This plug on the back of an air cylinder's piston closes the main air outlet for the last 22 mm of the stroke. Distances run from the piston's rear face.
- At the stop, the lip of a 28 mm cushion seal (27.2 mm when free) is at 7.2 mm, and the floor of its pocket, 30.2 mm wide, at 33.5 mm.
- The rod's 14.96 mm stem stands 5 mm out of the piston.
- An M10 x 25 screw, head 16 x 10 mm, goes through this part into the stem and clamps it with 12 kN. At least 15 mm of its thread must engage.
- A polyurethane bumper, 24.3 mm bore and 2.4 mm thick at the bore, has to be held against the piston.
- 16 bar, -20 to +80 °C; 10,000 a year.

Everything here is round about one axis, so it is turned from 6061-T6 bar.

The boss is 32 mm long, which leaves 1.5 mm to the pocket's floor. Its last 4 mm taper from 28 to 25 mm. The tip is smaller than the free seal lip, so it enters without catching, and the lip closes about 22 mm before the stop.

At the piston end a 25 mm neck, 2.1 mm wide, takes the bumper. The neck stretches its bore by 3% and the 28 mm shoulder squeezes its web by 0.3 mm.

A 15 mm socket, 6 mm deep, centres the boss on the stem. The stem fills only 5 mm, so the clamp force goes into the piston. The screw seats 14 mm in, at the foot of a 17 mm counterbore, and gets 16 mm of thread. Under its head the pressure is about 12,000 / 114 = 105 MPa, which 6061-T6 bears.

The model, in CadQuery:

```python
"""Rear cushion boss."""

import cadquery as cq

STEM_BORE = 15
BOSS_NECK_D = 25
BUMPER_WEB_T = 2.4
BOSS_NECK_W = BUMPER_WEB_T - 0.3  # the boss's shoulder squeezes the web against the piston
BOSS_D, BOSS_L, BOSS_TIP_D, BOSS_TAPER_L = 28, 32, 25, 4  # cushions over 22 mm
BOSS_PILOT_L, BOSS_SEAT, BOSS_HOLE, BOSS_COUNTERBORE = 6, 14, 10.5, 17  # rear boss
REAR_BOSS_PILOT = [(0, STEM_BORE + 0.8), (0.4, STEM_BORE), (BOSS_PILOT_L, STEM_BORE), (BOSS_PILOT_L, BOSS_HOLE)]
REAR_BOSS_BORE = [(BOSS_L, BOSS_COUNTERBORE + 1), (BOSS_L - 0.5, BOSS_COUNTERBORE), (BOSS_SEAT, BOSS_COUNTERBORE), (BOSS_SEAT, BOSS_HOLE)]
BOSS_NOSE = [(BOSS_L, BOSS_TIP_D), (BOSS_L - BOSS_TAPER_L, BOSS_D), (BOSS_NECK_W, BOSS_D)]


def full(outline):
    """Half section about the x axis, filled to the axis."""
    points = [(outline[0][0], 0), *outline, (outline[-1][0], 0)]
    return cq.Workplane("XY").polyline([(x, d / 2) for x, d in points]).close()


bore = REAR_BOSS_BORE + REAR_BOSS_PILOT[::-1]

boss = full([*BOSS_NOSE, (BOSS_NECK_W, BOSS_NECK_D), (0, BOSS_NECK_D)]).revolve(360, (0, 0, 0), (1, 0, 0))
boss = boss.cut(full(bore).revolve(360, (0, 0, 0), (1, 0, 0)))

result = boss
```
